A sensor mast stands on top of our self-driving pallet truck, and someone will lean on it. I need its base: 200 a year, indoors.

Measure from the mast's axis and the top of the bridge it stands on.
- Bridge: flat, 106 mm fore and aft, with four M8 threads at 85 to each side and 30 ahead and behind. A 44 mm cable hole on the axis has a rubber grommet, with its collar under the bridge and nothing standing above the top.
- Mast: 60 mm square steel tube, 5 mm wall, in a close steel sleeve 71 × 70 outside.
- Two upright ribs, 8 thick, run out sideways from the sleeve to 99 from the axis.

Worst load: a 400 N pull in any direction, 530 above the bridge. The mast's leads pass down through the middle.

400 N at 530 is 212 N m. Fore and aft is the bad direction: the plate tips about its edge, 80 from the far screws, which gives 2.65 kN on two M8, or 1.3 kN each.

Each screw sits about 50 mm outboard of the sleeve. Leaving out the ribs' help, 1.3 kN × 50 mm on a strip 50 wide and 10 thick is about 80 MPa. So 10 mm of S235 does, and it welds readily to sleeve and ribs. The sleeve shuts in the tube's foot, so the tube is welded to the sleeve and not to the plate.

It is a flat laser-cut plate with no second operation before welding. 210 × 100 stays inside the bridge's 106 and carries the ribs to their ends. The four 9 mm holes clear M8. Their heads stand well away from the ribs, so a key reaches them.

The 44 mm centre hole matches the bridge's. It is smaller than the tube's 50 mm inside, so the tube's wall stands fully on metal all round.

The part in FreeCAD (millimetres):

```python
"""Mast foot."""

import FreeCAD as App
import Part
from FreeCAD import Vector

MAST_Y = 365
MAST_FOOT = (210, 100, 10)
SIDES = (-1, 1)
CLEAR = {3: 3.4, 4: 4.5, 5: 5.5, 6: 6.6, 8: 9, 10: 11, 12: 13.5, 16: 17.5}


def grid(w, h, centre=(0, 0)):
    """The corners of a rectangle; two points if w or h is 0."""
    return sorted({(centre[0] + i * w / 2, centre[1] + j * h / 2) for i in SIDES for j in SIDES})


def pad(w, h, z0, z1, r=0, centre=(0, 0)):
    box = Part.makeBox(w, h, z1 - z0, Vector(centre[0] - w / 2, centre[1] - h / 2, z0))
    if not r:
        return box
    corners = [e for e in box.Edges if abs(e.CenterOfMass.z - (z0 + z1) / 2) < 1e-6]
    return box.makeFillet(r, corners)


def holes(points, d, z0=-500, z1=500):
    return [Part.makeCylinder(d / 2, z1 - z0, Vector(x, y, z0)) for x, y in points]


MAST_SCREWS = grid(170, 60, (0, MAST_Y))
WAYS = {"deck": 30, "steering": 70, "table": 60, "heel": 14, "bridge": 44, "screen": 25, "grip": 10}  # cable holes; this plate takes the bridge's size, and has no grommet of its own

part = pad(*MAST_FOOT[:2], 0, MAST_FOOT[2], 5)
part = part.cut(holes([(x, y - MAST_Y) for x, y in MAST_SCREWS], CLEAR[8]))
part = part.cut(holes([(0, 0)], WAYS["bridge"]))

result = part
Part.show(result)
```
